- Stiffens the front of a sideboard's top where it spans a cupboard. The top's front edge hangs 2 mm above the doors and must not touch them.
- Datum: left upright's inner face (x 0), carcass front line (y 0), underside of the top (z 0).
- The uprights are 773 mm apart. The top is 18 mm thick; nothing may show on its upper face.
- Binders 320 mm high stand on a shelf at z −342.
- A 1 mm strip covers the front edge and finishes at y 0. Two 8 mm bumpers, which the closing doors hit, stick to it at x 366.5 and 406.5, z −9.
- The top carries 50 kg spread, or a 25 kg printer.
- Dry office, 200 a year.

Only 22 mm of height is free above the binders, so an upright beam will not fit. A flat one does: a strip of the same 18 mm faced MDF, 80 mm wide, glued under the top. Together they act as one 36 mm section, 36³/18³ = 8 times as stiff as the top alone over that width. That holds only while the glue does: two loose boards are just 2 times as stiff. White wood glue does not grip the facing, so both faces are sanded dull where the strip covers them and joined with polyurethane glue. The binders keep 324 mm.

Its length is 771 mm, 1 mm clear of each upright, so that it goes in with the top. The front edge is cut for the 1 mm strip, and at 18 mm high it gives the 8 mm bumpers a full seat.

Four screw holes at 224 mm pitch clamp the glue joint. They are 3.8 mm with 90 degree countersinks, drilled from below on the router. A 3.5 × 30 screw then enters the top by 12 mm and stays 6 mm below its upper face.

CAD program (OpenSCAD, mm):

```openscad
// Rail, without its front strip. The origin is the middle of the board, at x 386.5, y 41, z -9 from the brief's datum; the axes point the same way.

$fn = 96;

WIDTH = 1600;
BOARD = 18;
INSIDE = WIDTH / 2 - BOARD;
SHELF_PLAY = 1;
RAIL_W = 80;
RAIL_SCREW_PITCH = 224;
RAIL_SCREW_COUNT = 4;
SCREW_D = 3.5;
SCREW_CLEAR = 3.8;

IN_CUPBOARD = [SHELF_PLAY - INSIDE, -BOARD / 2 - SHELF_PLAY];

eps = 0.01;

// Through hole with a 90 degree countersink, its head on z = 0
module screw_hole() {
    translate([0, 0, -eps])
        cylinder(h = BOARD + 2 * eps, d = SCREW_CLEAR);
    translate([0, 0, -eps])
        cylinder(h = SCREW_D + eps, r1 = SCREW_D + eps, r2 = 0);
}

module rail() {
    difference() {
        cube([IN_CUPBOARD[1] - IN_CUPBOARD[0], RAIL_W, BOARD], center = true);
        for (i = [0 : RAIL_SCREW_COUNT - 1])
            translate([(i - (RAIL_SCREW_COUNT - 1) / 2) * RAIL_SCREW_PITCH, 0, -BOARD / 2])
                screw_hole();
    }
}

rail();
```
